Two upright links carry the front of a manipulator's carriage, with the tongs and a 20 t workpiece cantilevered ahead of it. Each hangs on a fixed horizontal bar of 99.75 mm and holds a pin of 79.75 mm, parallel to the bar and 870 mm below it. That pin sits in a fork with 78.2 mm between its ears, whose floor is 110 mm below the pin's axis. A plate stands beside the link, 40.1 mm from the fork's middle plane. The pull reaches 650 kN on one link when the load hangs to one side. The link must not shift on the bar. We need six a year, for a hot and dusty forge.

With 650 kN in plain tension, a flat bar of S355 is enough; it is milled from both sides, with both eyes bored in one set-up so that they stay parallel. At 76.2 mm thick it has 1 mm of air to each ear and 2 mm to the plate beside it.

The shank is 136 mm wide and bears 63 MPa. The upper eye is 230 mm round, with flats 222 mm apart for the vise; beside its 100 mm bore it sees 650,000 / (122 × 76.2) = 70 MPa. The lower eye is 170 mm round with an 80 mm bore, bears 95 MPa, and clears the fork's floor by 25 mm. Radii of 60 mm lead the shank into both eyes.

An M20 thread runs down through the top of the upper eye. Its set screw is tightened once the weight has seated the eye, and keeps the link in its place on the bar.

The part in CadQuery (millimetres):

```python
"""Hanger, drawn lying flat: the origin is the middle of the upper eye, x points down to the lower eye, and z runs along the bar."""

import cadquery as cq

LEAD_IN = 1
FRONT_BAR = (-150, 1480)
FORK_PIN = (-150, 610)
SMALL_PIN = 100
FORK_PIN_D = 80
HANGER_T = 76.2
HANGER_W = 136
HANGER_EYE = 230

drop = FRONT_BAR[1] - FORK_PIN[1]
link = (
    cq.Workplane("XY")
    .circle(HANGER_EYE / 2)
    .extrude(HANGER_T / 2, both=True)
    .intersect(cq.Workplane("XY").box(2 * HANGER_EYE, HANGER_EYE - 8, 2 * HANGER_T))  # flats for the vise
    .union(cq.Workplane("XY").box(drop, HANGER_W, HANGER_T).translate((drop / 2, 0, 0)))
    .union(
        cq.Workplane("XY", origin=(drop, 0, 0))
        .circle(HANGER_W / 2 + 17)
        .extrude(HANGER_T / 2, both=True)
    )
    .edges("|Z")
    .filter(lambda e: abs(abs(e.Center().y) - HANGER_W / 2) < 0.01)
    .fillet(60)
)

# bores, with a chamfer at each mouth
bores = (
    cq.Workplane("XY")
    .circle(SMALL_PIN / 2)
    .moveTo(drop, 0)
    .circle(FORK_PIN_D / 2)
    .extrude(HANGER_T / 2, both=True)
)
link = (
    link.cut(bores)
    .edges("%CIRCLE")
    .filter(lambda e: e.IsClosed())
    .chamfer(LEAD_IN)
)

# its set screw goes in once the tongs' weight has seated the eye on the bar
set_screw = cq.Workplane("YZ", origin=(-HANGER_EYE / 2, 0, 0)).circle(10).extrude(HANGER_EYE / 2)

result = link.cut(set_screw)
```
